This earthed plate carries a quadrupole filter above its detector and lets the ions through. z = 0 is the top of four M4-tapped posts at radius 26, at 24° and every 90° on.

Below it: a 12.7 mm tube to z = 3.5, round a cup to z = 3; a detector head 8 mm wide, x = -16 to -7, to z = 1.5.

Above: a 29.9 mm ceramic ring on z = 5, pressed down with 90 N, with a 7 mm wide notch at 270° to stop it turning. Its four rods, 2.62 mm from the axis, carry 881 V. A 31.75 mm tube ends at z = 5.3; its 62 mm foot bears at z = 6, with M3 screws at (0, ±23).

Passing through: 2 mm wires at radius 10.5, at 45° and every 90° on; RF wires up to 3.1 mm wide at radius 11.9, at 0° and 90°. Housing bore 66.6 mm. 300 a year.

The filter, the screening tube and the detector head are all located by this plate, so I make it one solid disc, 62 x 6 mm, turned from 304L bar and then milled.

A 32.05 mm recess, 1 mm deep, centres the filter tube and seats the ceramic ring. From below, a 13 mm socket, 4 mm deep, centres the screening tube. That leaves 1 mm of metal in the middle, so the 4 mm ion hole is short and few ions strike its wall. The 90 N lands outside the thin part.

A slot 8.3 mm wide and 2 mm deep, open at the rim, lets the detector head slide in and keeps it in line. Wire holes are 4.2 mm, and 5.5 mm for the RF, which keeps at least 1.1 mm round the live wires. Two 2.48 mm holes take pressed 2.5 mm pins that fill the ring's notch to within 0.15 mm a side. Four 4.5 mm holes meet the posts, and two M3 threads the foot.

The part in FreeCAD (millimetres):

```python
"""Exit plate."""

import math

import FreeCAD as App
import Part
from FreeCAD import Vector

M3_D = 3
M4_CLEAR = 4.5
SEAT_PLAY = 0.3
CUTOUT_R = 1.7
RING_FLATS = 22.4
RING_NOTCH = 7
FOIL_T = 0.3
KEY_D = 2.5
KEY_HOLE = 2.48
KEY_R = 13.2
KEY_PLAY = 0.15
TUBE_D = 31.75
DECK_D = 62
FOOT_SCREW_R = 23
EXIT_T = 6
EXIT_RECESS = 1
EXIT_APERTURE = 4
APERTURE_T = 1
POST_R = 26
POST_ANGLE = 24
ROD_ANGLES = (0, 90, 180, 270)
LEAD_R = 10.5
LEAD_HOLE = 4.2
RF_HOLE = 5.5
FOCUS_ANGLE, ANODE_ANGLE, FILAMENT_ANGLES = 45, 225, (135, 315)
LEAD_ANGLES = (FOCUS_ANGLE, ANODE_ANGLE, *FILAMENT_ANGLES)
RF_ANGLES = ROD_ANGLES[:2]
EYE_T = 0.8
RF_R = RING_FLATS / 2 + FOIL_T + EYE_T / 2
SHIELD_D = 12.7
MULTIPLIER_T = 8
SLOT_H, SLOT_END = 2, 3
SHIELD_SEAT = EXIT_T - EXIT_RECESS - APERTURE_T


def polar(r, angle):
    return r * math.cos(math.radians(angle)), r * math.sin(math.radians(angle))


LEAD_SPOTS = [polar(LEAD_R, a) for a in LEAD_ANGLES]
RF_SPOTS = [polar(RF_R, a) for a in RF_ANGLES]
POST_SPOTS = [polar(POST_R, POST_ANGLE + a) for a in ROD_ANGLES]
FOOT_SPOTS = [(0, FOOT_SCREW_R), (0, -FOOT_SCREW_R)]
KEY_SPOTS = [(side * ((RING_NOTCH - KEY_D) / 2 - KEY_PLAY), -KEY_R) for side in (-1, 1)]


def holes(places, d):
    """Cutters for holes through the plate, one at each place."""
    return [Part.makeCylinder(d / 2, EXIT_T + 2, Vector(x, y, -1)) for x, y in places]


def multiplier_slot():
    """The head of the detector, a multiplier, slides in from the rim; the slot's sides keep it in line."""
    length = DECK_D / 2 - SLOT_END + 2 * CUTOUT_R
    width = MULTIPLIER_T + SEAT_PLAY
    return Part.makeBox(length, width, SLOT_H, Vector(-SLOT_END - length, -width / 2, 0))


plate = Part.makeCylinder(DECK_D / 2, EXIT_T)
plate = plate.cut(holes([(0, 0)], EXIT_APERTURE)[0])
plate = plate.cut(Part.makeCylinder((TUBE_D + SEAT_PLAY) / 2, EXIT_RECESS, Vector(0, 0, EXIT_T - EXIT_RECESS)))
plate = plate.cut(Part.makeCylinder((SHIELD_D + SEAT_PLAY) / 2, SHIELD_SEAT))
plate = plate.cut(multiplier_slot())
plate = plate.cut(
    holes(LEAD_SPOTS, LEAD_HOLE)
    + holes(RF_SPOTS, RF_HOLE)
    + holes(POST_SPOTS, M4_CLEAR)
    + holes(FOOT_SPOTS, M3_D)
    + holes(KEY_SPOTS, KEY_HOLE)
)

result = plate.removeSplitter()
Part.show(result)
```
